A sewer crawler's wheel has a 200 mm pneumatic tyre with an inner tube, run at 1 bar. The rim is split at the wheel's mid-plane so that the tyre goes on without levers; you design the half, and two of the same piece make a rim.

Measure from the mid-plane and the axis. The tyre has 4 inch (101.6 mm) bead seats, and its beads reach 22 mm from the mid-plane before they flare outward. The hub has a 31.7 mm pilot and an 84 mm flange, which lies against the inboard half, with four M6 bolts on a 70 mm circle. The tube's 8.3 mm valve stem points at the axis from a place 48 mm out and 12 mm from the mid-plane.

Peak wheel torque is 24 N m, and one wheel may carry 200 N. Expect sewage, grit and kerb knocks. Yearly need: 320.

A thin dish of revolution, 320 times a year, suits metal spinning: one mandrel and no press tool. I take 1.5 mm aluminium 5052-H32, which forms well and resists wet, and powder-coat it.

The flat web has a 32 mm bore for the pilot. It stays flat to a radius of 42.2 mm, so the hub's 42 mm flange radius lies fully on it before the 5 mm bend begins. The wall then leans outward by 8.3°, which lets the dish leave its mandrel, and brings the outside to the bead's diameter. A flared lip ends 26 mm from the mid-plane and holds the bead.

The bolts pass the torque at a 35 mm radius: 24 / 0.035 / 4 = 171 N each. Even if one half took it all, a hole would see 171 / (6 × 1.5) = 19 MPa.

The 8.7 mm valve hole stands square to the wall, midway between two bolts. A powder coat 0.1 mm thick narrows it to 8.5 mm, which leaves the 8.3 mm stem 0.2 mm of play; a hole of 8.2 mm would be 0.1 mm too small even before coating. Every half has it, so there is only one piece to stock. On the inboard half no stem fills it, and grit could reach the tube through it, so I shut it with a rubber plug for an 8.5 mm hole. The plug goes in from the tube's side, before the tyre goes on, and the tube then presses on its flat head and keeps it in.

The tyre's pressure pushes the halves apart, and the four nuts that hold them are easily taken for wheel nuts. Whoever undoes them with the tyre inflated can be hurt. So the outboard web gets a label between two nuts, opposite the valve, in letters 3 mm high: "Let the air out before undoing these nuts". In three lines it takes 32 × 14 mm; centred 31 mm from the axis, it lies wholly on the flat web and clear of the nuts. It is laminated polyester, stuck on after coating, and sits 24.5 mm deep in the dish, where kerbs don't reach it.

CAD program (CadQuery, mm):

```python
"""Rim half."""

from math import cos, radians, sin
import cadquery as cq

CLEAR = {2.5: 2.9, 3: 3.4, 4: 4.5, 5: 5.5, 6: 6.6, 8: 9}
RIM_T, RIM_BORE, RIM_BOLT_CIRCLE, RIM_CLOCK = 1.5, 32, 70, 30
RIM_DISH = [(RIM_BORE / 2, RIM_T), (46.5, RIM_T), (49.5, 22), (57.2, 26)]  # radius, height; 4 inch bead seat
RIM_RADII = (5, 6.5)
VALVE_CLOCK, VALVE_SEAT, VALVE_LEAN, VALVE_D = RIM_CLOCK + 135, (48, 12), 8.3, 8.7  # the hole as drilled; 8.5 after coating


def rim_section():
    """The dish's visible face, thickened to the sheet's underside, in a plane through the axis."""
    dish = [cq.Vector(*p) for p in RIM_DISH]
    normals = [(b - a).normalized().cross(cq.Vector(0, 0, 1)) for a, b in zip(dish, dish[1:])]
    under = [
        p + (m + n) * (RIM_T / (1 + m.dot(n)))
        for p, m, n in zip(dish, normals[:1] + normals, normals + normals[-1:])
    ]
    section = cq.Sketch().polygon([*dish, *reversed(under), dish[0]])
    bends = [
        (dish[1], RIM_RADII[0]),
        (under[1], RIM_RADII[0] + RIM_T),
        (dish[2], RIM_RADII[1]),
        (under[2], RIM_RADII[1] - RIM_T),
    ]
    for corner, radius in bends:
        section = section.reset().vertices(cq.selectors.NearestToPointSelector(corner.toTuple())).fillet(radius)
    return section.reset()


rim = cq.Workplane("XZ").placeSketch(rim_section()).revolve(360, (0, 0, 0), (0, 1, 0))

bolt_holes = (
    cq.Workplane("XY")
    .polarArray(RIM_BOLT_CIRCLE / 2, RIM_CLOCK, 360, 4)
    .circle(CLEAR[6] / 2)
    .extrude(RIM_T)
)

VALVE = cq.Plane(
    origin=(VALVE_SEAT[0], 0, VALVE_SEAT[1]),
    xDir=(0, 1, 0),
    normal=(-cos(radians(VALVE_LEAN)), 0, sin(radians(VALVE_LEAN))),
)
valve_hole = (
    cq.Workplane(VALVE)
    .workplane(offset=2)
    .circle(VALVE_D / 2)
    .extrude(-6)
    .rotate((0, 0, 0), (0, 0, 1), VALVE_CLOCK)
)

result = rim.cut(bolt_holes).cut(valve_hole)
```
